The round base of our pouring arm has a flat connector panel sunk into its side. We need a frame that fills the recess round the connectors and carries the base's curve across it.

Measure from the base's upright axis, with heights from the counter. The panel's outer face is 69.9 mm from the axis. The panel is 94 x 76 mm with 8 mm corners, centred at height 101, in a recess 96 x 78 mm. The painted casting round it has a radius of 84 to 85.6 mm. M4 screws pass through the panel at 40 mm either side of the middle, at heights 68 and 134, and will hold your frame too.

Sockets and air fittings fill the area up to 36 mm either side, from height 73 to 115. Plugs go in by hand. Expect splashes and no load. 60 a year, painted white like the base.

The frame is one block with a flat back and a curved front, which would need its own mould or a long milling job. For 60 a year I print it in ABS V0, fill it and paint it.

Its outline is the panel's, 94 x 76 mm, so it has 1 mm of play all round in the recess. The front is a cylinder of 85.8 mm radius, just proud of the casting, so no edge of the recess shows in front of it.

The opening is 76 x 48 mm, from height 69.5 to 117.5. That leaves at least 2 mm round the fittings, and frame bars of 9 mm at the sides and 6.5 mm below.

The screw heads sit in 7.6 mm counterbores, on 2 mm of plastic. A 4 mm head then ends 75.9 mm from the axis, which is where the curved front lies at the screws' middle.

The model, in CadQuery:

```python
"""Panel bezel."""

import cadquery as cq

PANEL_SHEET = 1.9
CLEAR = {2.5: 2.9, 3: 3.4, 4: 4.5, 5: 5.5, 6: 6.6, 8: 9}
BASE_R = 84
BASE_TOP = 157
PANEL = (94, 76)
PANEL_X = -68
PANEL_Z = 101
WINDOW = (76, 44)
WINDOW_Z = 92.5
PANEL_SCREWS = [(i * 40, PANEL_Z + j * 33) for i in (-1, 1) for j in (-1, 1)]
COVER_SEAT = 2

back = PANEL_X - PANEL_SHEET
depth = -90 - back

base = cq.Workplane("XY").circle(BASE_R + 1.8).extrude(BASE_TOP)
window = (
    cq.Workplane("YZ", origin=(back, 0, 0))
    .center(0, WINDOW_Z + 1)
    .rect(WINDOW[0], WINDOW[1] + 4)
    .extrude(depth)
    .edges("|X")
    .fillet(9)
)
holes = (
    cq.Workplane("YZ", origin=(back, 0, 0))
    .pushPoints(PANEL_SCREWS)
    .circle(CLEAR[4] / 2)
    .extrude(depth)
)
seats = (
    cq.Workplane("YZ", origin=(back - COVER_SEAT, 0, 0))
    .pushPoints(PANEL_SCREWS)
    .circle(7.6 / 2)
    .extrude(depth + COVER_SEAT)
)

result = (
    cq.Workplane("YZ", origin=(back, 0, 0))
    .center(0, PANEL_Z)
    .rect(*PANEL)
    .extrude(depth)
    .edges("|X")
    .fillet(8)
    .intersect(base)
    .cut(window)
    .cut(holes)
    .cut(seats)
)
```
